- Guides a robot's cables through the hollow reducer of its shoulder, and keeps them off the fast input shaft.
- Datum: the arm link's inner floor, on the joint's axis; z up.
- Link: a 35 mm hole, 9 mm long, and M3 threads at y = ±22.
- Below it: the reducer's 36 mm bore, with the input shaft turning at up to 2,750 rpm down to z = -70. The shaft's pulley has a 33.5 mm bore from z = -70 to -74 and ends at z = -81.5.
- A fixed plate lies at z = -88.
- Screw heads on the link's floor begin at radius 45.75.
- Five cables and a hose: a bundle of 18.8 x 12.8 mm, which rubs and twists by ±165 degrees.
- No lubricant; cleanroom air.
- One per robot, 40 a year.

The pulley's 33.5 mm bore is the tightest place. The bundle's diagonal is 22.7 mm. I take a 29 mm bore, which leaves it 6.3 mm to twist in, a 1.5 mm wall and a 32 mm outside. That leaves 0.75 mm to the spinning pulley.

Cables slide on the wall, so it is acetal: smooth and dry. They also twist over the bore's two mouths, where the edges of a plain 0.3 mm chamfer would chafe them, so both mouths are rounded to a 1 mm radius. At the thin lower end that leaves 1.5 - 1 - 0.3 = 0.2 mm of flat beside the outer chamfer. A tube this thin must not bend into the pulley. A side push of 10 N, 61 mm below the thick part, moves it 10 x 61³ / (3 x 2,800 x 16,750) = 0.02 mm.

The sleeve reaches down to z = -84, 2.5 mm past the pulley, so no cable can touch the rotating rim from inside. At the top a 34.9 mm pilot centres it in the link, and a cone leads from there to the thin tube.

A flange 53 mm across and 2 mm thick takes two M3 screws and stays inside the ring of screw heads. The sleeve is turned and parted from rod; the two holes are drilled in a jig.

CAD program (CadQuery, mm):

```python
"""Shoulder sleeve."""

import cadquery as cq


def both(points):
    """The points and their mirror images across the x axis."""
    return [(x, side * y) for x, y in points for side in ((1, -1) if y else (1,))]


CLEARANCE = {2: 2.4, 3: 3.4, 4: 4.5, 5: 5.5, 6: 6.6, 8: 9, 10: 11}
EDGE = 0.3
PLASTIC_PLAY = 0.1
STROKE = 400
BASE_T = 20
FLOOR_Z = 2 * BASE_T
COLUMN_H = 557
OVERTRAVEL = 9
CARRIAGE_Z, CARRIAGE_H = FLOOR_Z + OVERTRAVEL, COLUMN_H - STROKE - 2 * OVERTRAVEL
TUBE_L = 421
TUBE_Z = CARRIAGE_Z + CARRIAGE_H
SIZE_32 = dict(case=(142, 30), output=(110, 18), bore=36)
HOUSING_Z = TUBE_Z + TUBE_L
SHOULDER_UNIT_Z = HOUSING_Z - SIZE_32["case"][1]
SHOULDER_BELT_Z = 556
LOWER_Z = 624
LOWER_FLOOR = 12

WEB_OVERHANG = 1.25
SLEEVE_FLANGE_T, SLEEVE_WALL, SLEEVE_GAP = 2, 1.5, 0.75  # the gap is to the pulley's web
SLEEVE_MOUTH_R = 1  # the cables twist over both mouths of the bore


def sleeve_seat(unit):
    return unit["bore"] - 1


def sleeve_screws(unit):
    return both([(0, unit["bore"] / 2 + 4)])


def sleeve_section(unit, seat, length):
    """Screwed into a link, it keeps the harness off the fast input shaft. Its flange stands on z = 0."""
    outside = unit["bore"] / 2 - WEB_OVERHANG - SLEEVE_GAP
    bore, pilot, flange = outside - SLEEVE_WALL, (sleeve_seat(unit) - PLASTIC_PLAY) / 2, unit["bore"] / 2 + 8.5
    return [
        (bore, -length),
        (outside, -length),
        (outside, -seat - 2),
        (pilot, -seat + 1),
        (pilot, 0),
        (flange, 0),
        (flange, SLEEVE_FLANGE_T),
        (bore, SLEEVE_FLANGE_T),
    ]


SHOULDER_OUTPUT_Z = SHOULDER_UNIT_Z + SIZE_32["case"][1] + SIZE_32["output"][1]
SHOULDER_SLEEVE_Z = LOWER_Z + LOWER_FLOOR
SHOULDER_SLEEVE = sleeve_section(
    SIZE_32, SHOULDER_SLEEVE_Z - SHOULDER_OUTPUT_Z, SHOULDER_SLEEVE_Z - SHOULDER_BELT_Z + 4
)


def sleeve(section, unit):
    """The bore's mouths are rounded and all other outside corners chamfered."""
    smallest, largest = cq.selectors.RadiusNthSelector(0), cq.selectors.RadiusNthSelector(-1)
    screw_holes = (
        cq.Workplane("XY")
        .pushPoints(sleeve_screws(unit))
        .circle(CLEARANCE[3] / 2)
        .extrude(SLEEVE_FLANGE_T)
    )
    return (
        cq.Workplane("XZ")
        .polyline(section)
        .close()
        .revolve(360, (0, 0), (0, 1))
        .edges(largest)
        .chamfer(EDGE)
        .faces("<Z")
        .edges(largest)
        .chamfer(EDGE)
        .edges(smallest)
        .fillet(SLEEVE_MOUTH_R)
        .cut(screw_holes)
    )


result = sleeve(SHOULDER_SLEEVE, SIZE_32)
```
